For cleaning, an empty coolant pan is dragged out across the floor by a rope or ring. It needs one point to pull at.

Requirements:
- It sits on the outside of the pan's front wall: flat 3 mm steel sheet, 158 mm high, leaning out by 10°.
- Its middle is 44 mm from the wall's side edge.
- Nothing may stand above the wall's top edge or reach more than 40 mm out from its face.
- It takes a ring or rope up to 16 mm thick, slipped in by hand, which must not slide off upward.
- The pan weighs about 120 kg. With a friction of 0.5 the pull is 600 N, straight away from the wall.
- Coolant and knocks from trucks are normal.
- 200 are needed a year.

A strap bent back on itself is enough: the long leg lies on the wall and is welded there, and the short one holds the rope. I use S235 flat bar, 30 × 4 mm, with one bend of 10 mm inside radius. That gives a 20 mm gap for the 16 mm ring and a reach of 28 mm from the wall.

The bend is at the top, so the mouth opens downward and the rope can't ride up and off, though a slack one can drop out. The tip runs 10 mm past the bend to keep it in. The long leg's straight part is 75 mm, which gives the weld length on thin sheet.

The worst pull is at the very tip, 22 mm below the middle of the strap at the crown: 600 × 22 / 80 mm³ = 165 MPa, under the 235 MPa yield.

CAD program (build123d, mm):

```python
"""Pull hook. Origin on the bend's axis; the long leg lies toward +y."""

from build123d import *

HOOK_W = 30
HOOK_T = 4
HOOK_R = 10
HOOK_LEG = 75
HOOK_TIP = 10
CUT = Mode.SUBTRACT

under = (Align.CENTER, Align.MAX)
with BuildPart() as hook:
    with BuildSketch(Plane.YZ):
        Circle(HOOK_R + HOOK_T)
        Circle(HOOK_R, mode=CUT)
        Rectangle(2 * (HOOK_R + HOOK_T), HOOK_R + HOOK_T, align=under, mode=CUT)
        for side, leg in ((1, HOOK_LEG), (-1, HOOK_TIP)):
            with Locations((side * (HOOK_R + HOOK_T / 2), 0)):
                Rectangle(HOOK_T, leg, align=under)
    extrude(amount=HOOK_W / 2, both=True)

result = hook.part
```
